To measure how far a robot has rolled, we count slots on a wheel axle with a two-channel optical fork. We want steps of 3 mm or finer; the tyre rolls 173 mm a turn. Please design the disc.

Zero is the axle's free end, a plain 4 mm round; positive points away from the wheel. The axle also slides 2.6 mm toward the wheel, and counting must go on.
- Fork: gap from 3.2 to 9.2 mm; its legs cover radii from 5.6 to 13.1, with the beam at about 8.
- Gearbox: a cup round the axle, 8.7 mm inside, with its rim at −0.5 and its floor at −6.4.

The disc goes on and comes off by hand, up to about 100 rpm, indoors near some grease. 10,000 a year.

Two channels give four edges a slot, so 3 mm steps need at least 15 slots. I take 20: 173 / 80 = 2.2 mm. Slots and bars are both 9° wide, so each channel's edges come evenly. For all four to do so, the fork's two channels must lie a quarter of the slot pitch apart, 2.51 / 4 = 0.63 mm at the beam; check this on the fork's data sheet before the disc is made. The slots run from 6.6 to 9.4 mm radius, across the beam.

The disc is 21 mm across and 1.4 mm thick, with its middle at 7.5 mm. It stays 1 mm clear of the gap's far side there, and 1 mm clear of the near side once the axle has slid 2.6 mm.

Its hub reaches back to −3.5, which gives a socket 3.5 mm deep on the axle. After the slide it is still 0.3 mm off the cup's floor. Four small ribs, 0.1 mm tight, are crushed by the axle and hold the disc without glue.

Opaque ABS blocks the beam and moulds the slots cleanly in one half. A closed stub on the far side takes the gate, away from the slots.

The model, in CadQuery:

```python
"""Encoder disc.

Z = 0 is the disc's middle, 7.5 mm beyond the axle's free end; +Z points away from the wheel.
AXLE_END, CUP_FLOOR, DISC_Z and DISC_HUB_START are measured from the gearbox's outer face, BOX_Y and DISC_Y from the robot's middle.
"""

import math
import cadquery as cq

FINE_DRAFT = 0.6


def step(start, length, angle):
    return (start[0] + length * math.cos(math.radians(angle)), start[1] + length * math.sin(math.radians(angle)))


BOX_Y = 50
CUP_FLOOR = 17.6
LEAD_IN = 0.3
JOURNAL_D = 4
AXLE_END = 24
SLIDE = 2.6
SOCKET_PLAY, CRUSH, CRUSH_W, CRUSH_L, CRUSH_RAMP = 0.05, 0.1, 0.4, 2.5, 5
DISC_Y, DISC_D, DISC_T, DISC_HUB_D, DISC_STUB_D, DISC_STUB_L, DISC_CORE = 18.5, 21, 1.4, 8, 6.5, 8.5, 3
DISC_Z, DISC_HUB_START = BOX_Y - DISC_Y, CUP_FLOOR + SLIDE + 0.3
DISC_SLOTS, DISC_SLOT_IN, DISC_SLOT_OUT = 20, 6.6, 9.4


def turned(d0, z0, z1, draft=FINE_DRAFT):
    """A round about the Z axis that narrows from d0 at z0 toward z1."""
    r0 = d0 / 2
    r1 = r0 - abs(z1 - z0) * math.tan(math.radians(draft))
    return (
        cq.Workplane("XZ")
        .polyline([(0, z0), (r0, z0), (r1, z1), (0, z1)])
        .close()
        .revolve(360, (0, 0), (0, 1))
    )


def crush_ribs(d, floor):
    """Four narrow ribs that grip an axle's end; they run down from the socket's floor, and end in a ramp."""
    ramp = floor - CRUSH_L
    return (
        block(d + 1, CRUSH_W, ramp - 1, floor)
        .union(block(CRUSH_W, d + 1, ramp - 1, floor))
        .cut(turned(d - CRUSH, ramp, floor, 0))
        .cut(turned(d - CRUSH, ramp, ramp - 1, -CRUSH_RAMP))
    )


def block(length, width, z0, z1):
    return cq.Workplane("XY", origin=(0, 0, (z0 + z1) / 2)).box(length, width, abs(z1 - z0))


hub_start, socket_end, half_slot = DISC_HUB_START - DISC_Z, AXLE_END - DISC_Z, 90 / DISC_SLOTS

slot = (
    cq.Workplane("XY")
    .polyline([step((0, 0), r, a) for r, a in ((DISC_SLOT_IN, -half_slot), (DISC_SLOT_OUT, -half_slot), (DISC_SLOT_OUT, half_slot), (DISC_SLOT_IN, half_slot))])
    .close()
    .extrude(DISC_T, both=True)
    .val()
)
slots = cq.Workplane("XY").polarArray(0, 0, 360, DISC_SLOTS).eachpoint(lambda loc: slot.moved(loc))

result = (
    cq.Workplane("XY", origin=(0, 0, -DISC_T / 2))
    .circle(DISC_D / 2)
    .extrude(DISC_T)
    .cut(slots)
    .union(turned(DISC_HUB_D, 0, hub_start))
    .union(turned(DISC_STUB_D, 0, DISC_STUB_L))
    .cut(turned(JOURNAL_D + SOCKET_PLAY, hub_start, socket_end, 0))
    .union(crush_ribs(JOURNAL_D, socket_end))
    # Chamfer at the socket's mouth
    .cut(turned(JOURNAL_D + SOCKET_PLAY + 2 * LEAD_IN, hub_start, hub_start + 2 * LEAD_IN, 45))
    .cut(turned(DISC_CORE, socket_end, DISC_STUB_L - 1.5))
)
```
